Leading the wheel of an overhead crane, this part pushes debris off the rail, and holds the bridge on the rail if a wheel flange breaks. It lies across the end of a body 304.8 × 203.2 mm, whose corner toward the rail is cut away for the wheel: the end backs the plate only from about 143 mm inward of the body's rail-side face, and the rest overhangs. From that face the rail top is 25 mm out and the flange tips 40 mm out, and the rail head is 85 to 90 mm wide between flanges 102 mm apart. M10 screws hold it at 158 and 260 mm inward, 75 mm either side of centre, a buffer's M12 stud passes at 190 mm on centre, and it must follow the wheel when that is set up to 4.5 mm sideways. Indoor dust, 400 a year.

The plate has to straddle the rail without touching it in normal running. A notch 114 wide and 33 deep leaves 11 mm over the rail top and 12 mm a side on a 90 head. When a flange runs against the rail, about 6 mm is still left. The two prongs reach 22 mm below the rail top, 7 mm deeper than the flanges, so they catch the rail if a flange is gone.

Screws and stud pass through slots that allow 4.5 mm either way, so the notch can be centred on the wheel after each setting. The screw slots are 11 wide and 20 long.

A flat part with slots suits laser cutting, from 9.53 mm S355 plate, then paint. The slots are wider than the plate is thick, so they cut cleanly. The notch's inner corners have an 8 mm radius, and the rear corners follow the body's 20 mm.

The model, in build123d:

```python
"""Sweep plate."""

from build123d import *

BOX_D = 304.8
BOX_W = 203.2
BOX_R = 20
PLATE_T = 9.53  # 3/8 in plate
SWEEP_REACH, SWEEP_R, NOTCH_W, NOTCH_L, NOTCH_R = 47, 3, 114, 33, 8
BUFFER_X, SWEEP_X, SWEEP_PITCH_X, SWEEP_PITCH_Y = 190, 158, 102, 150
SCREW_HOLE = 11
SHIM_THICK = 3.5
SHIM_THIN = 1
GAUGE_SHIFT = SHIM_THICK + SHIM_THIN
STUD_HOLE = 13.5


def sweep_holes():
    return [(SWEEP_X + i * SWEEP_PITCH_X, j * SWEEP_PITCH_Y / 2) for i in (0, 1) for j in (-1, 1)]


with BuildPart() as plate:
    with BuildSketch() as flat:
        with Locations((-SWEEP_REACH, 0)):
            Rectangle(SWEEP_REACH + BOX_D, BOX_W, align=(Align.MIN, Align.CENTER))
            Rectangle(NOTCH_L, NOTCH_W, align=(Align.MIN, Align.CENTER), mode=Mode.SUBTRACT)
        fillet(flat.vertices().group_by(Axis.X)[2], BOX_R)
        fillet(flat.vertices().group_by(Axis.X)[1], NOTCH_R)
        fillet(flat.vertices().group_by(Axis.X)[0], SWEEP_R)
        with Locations(*sweep_holes()):  # slots let the notch follow the wheel when the gauge is set
            SlotCenterToCenter(2 * GAUGE_SHIFT, SCREW_HOLE, rotation=90, mode=Mode.SUBTRACT)
        with Locations((BUFFER_X, 0)):
            SlotCenterToCenter(2 * GAUGE_SHIFT, STUD_HOLE, rotation=90, mode=Mode.SUBTRACT)
    extrude(amount=PLATE_T)

result = plate.part
```
